This flat link does two jobs in a toy excavator, at 160,000 a year. On the deck it ties two butted plates together with 2 mm screws 5 mm either side of its middle. On the arm, a pair lies flat on both sides of a 7.5 mm bar and forms a hinge fork: along the link's centreline, from its middle, one end of the bar needs 2 mm shafts at -5 (a hinge pin), 5 and 15 mm, the other at -15, -5 and 15 mm, where the last is a hinge pin that loads the pair with up to 25 N, square to the link. A syringe barrel passes only 1.5 mm above the deck, and hands and table are wet.

All the pins fit one row of holes at -15, -5, 0, 5 and 15 mm, so a single symmetrical shape does both jobs, with no left or right hand.

The barrel above the deck leaves 1.5 mm. A plate of 0.76 mm passes under it, but in plastic it would flex sideways about ninety times as much as in steel. It is stamped from DC01 strip, then tumbled to take off the burrs and plated against water.

The hinge pin stands 20 mm from the nearest fixed shaft. Each plate takes half of 25 N, so 250 N mm on a section 10 mm wide with a hole in it gives 20 MPa, which is low for steel.

The holes are 2.1 mm, close enough to locate on the shafts. The ends taper and are rounded for children's fingers, with 1.45 mm left beyond the last hole. Four more holes at (±10, ±2.5) mm complete the pattern.

The model, in FreeCAD:

```python
"""Lozenge plate."""

import FreeCAD as App
import Part
from FreeCAD import Vector

PITCH = 5
LOZENGE_SPAN, LOZENGE_W, LOZENGE_T = 6 * PITCH, 10, 0.76
LOZENGE_TIP_W, LOZENGE_TIP_R, LOZENGE_SHOULDER_R = 4.2, 2, 5
LOZENGE_L, LOZENGE_WAIST_L = LOZENGE_SPAN + PITCH, 22
LOZENGE_HOLE = 2.1
LOZENGE_HOLES = [(k * PITCH, 0) for k in (-3, -1, 0, 1, 3)] + [(i * 2 * PITCH, j * PITCH / 2) for i in (-1, 1) for j in (-1, 1)]


def lozenge_outline():
    """Corners of the outline, each with its radius."""
    half = [(LOZENGE_WAIST_L / 2, -LOZENGE_W / 2, LOZENGE_SHOULDER_R), (LOZENGE_L / 2, -LOZENGE_TIP_W / 2, LOZENGE_TIP_R)]
    half += [(x, -y, r) for x, y, r in reversed(half)]
    return half + [(-x, -y, r) for x, y, r in half]


corners = [Vector(x, y, 0) for x, y, r in lozenge_outline()]
blank = Part.Face(Part.makePolygon(corners + corners[:1]))
lozenge = blank.extrude(Vector(0, 0, LOZENGE_T))


def upright_edges(shape):
    """Edges that run through the thickness."""
    return [e for e in shape.Edges if abs(e.CenterOfMass.z - LOZENGE_T / 2) < 1e-4]


lozenge = lozenge.makeFillet(LOZENGE_TIP_R, [e for e in upright_edges(lozenge) if abs(e.CenterOfMass.x) > LOZENGE_SPAN / 2])
lozenge = lozenge.makeFillet(LOZENGE_SHOULDER_R, [e for e in upright_edges(lozenge) if abs(e.CenterOfMass.x) < LOZENGE_SPAN / 2])

for x, y in LOZENGE_HOLES:
    lozenge = lozenge.cut(Part.makeCylinder(LOZENGE_HOLE / 2, LOZENGE_T + 2, Vector(x, y, -1)))

result = lozenge
Part.show(result)
```
